- Covers the terminal box of a 460 V motor; electricians remove it on site.
- Datum: the top of the box's rim, at its centre; up is positive.
- Rim 102 x 146, corner radius 12. A gasket holds the lid 1.2 above it.
- Four tapped M4 holes on a rectangle of 80 x 127, for pan head screws with 8 mm heads.
- Live studs end at -3, within 20 of the centre across and between 2 and 42 along. Earthed metal must stay 9.5 away from them.
- The conduit hub sticks out past the rim on one long side; its top there is at -3.9.
- Splashes must not run straight into the joint.
- Hands touch the edges. 2,000 a year.

A flat lid would lie only 4.2 mm above the studs. The middle is therefore raised by 6 mm, which brings its underside to +7.2 and the distance to 10.2 mm. The raised crown also stiffens the sheet.

DC01 steel, 1.2 mm thick, draws well. Blank, draw, trim and pierce make the part, and tumbling takes the burrs off before paint.

The crown is 88 x 132 mm at its foot, with sides at 45°. Its corners have a 27 mm radius, which leaves flat seats for the screw heads outside it; the holes are 4.5 mm. The bend at the crown's foot has a radius of 2 mm on top and 3.2 mm beneath, because a sharp tool would cut into the sheet. The radius reaches 0.8 mm beyond the 88 x 132 mm, which leaves 1.8 mm of flat before the screw heads.

Round the edge a lip turns down over the rim, 1.5 mm clear of it, and sheds water past the joint. It reaches 4 mm below the lid's underside, to -2.8, and so passes 1.1 mm above the conduit hub.

The part in build123d (millimetres):

```python
"""Box lid."""

from math import radians, tan
from build123d import *

RIM_W = 102
RIM_L = 146
RIM_R = 12
LID_SCREWS = (80, 127)
LID_T, LID_LIP, LID_CROWN, CROWN_W, CROWN_L, CROWN_R = 1.2, 4, 6, 88, 132, 27
LID_HOLES = [(i * LID_SCREWS[0] / 2, j * LID_SCREWS[1] / 2) for i in (1, -1) for j in (1, -1)]


def lid_form(inset, past=0):
    """The solid that the lid's outside (inset 0) or inside encloses; its flange's underside lies at z = 0."""
    top, slant = LID_T - inset, inset * tan(radians(22.5))
    with BuildPart() as form:
        with BuildSketch(Plane.XY.offset(top)):
            RectangleRounded(RIM_W + 3 + 2 * top, RIM_L + 3 + 2 * top, RIM_R + 1.5 + top)
        extrude(amount=-top - LID_LIP - past)
        fillet(form.edges().group_by(Axis.Z)[-1], 2 + top)
        with BuildSketch(Plane.XY.offset(top)):
            RectangleRounded(CROWN_W - 2 * slant, CROWN_L - 2 * slant, CROWN_R - slant)
        extrude(amount=LID_CROWN, taper=45)
        fillet(form.edges().group_by(Axis.Z)[-1], 5 + top)
        foot = form.faces().filter_by(Plane.XY).sort_by(Axis.Z)[1].inner_wires().edges()
        fillet(foot, 2 + inset)  # a sharp tool would cut into the sheet here
    return form.part


with BuildPart() as lid:
    add(lid_form(0))
    add(lid_form(LID_T, 1), mode=Mode.SUBTRACT)
    with Locations(*LID_HOLES):
        Hole(2.25)

result = lid.part
```
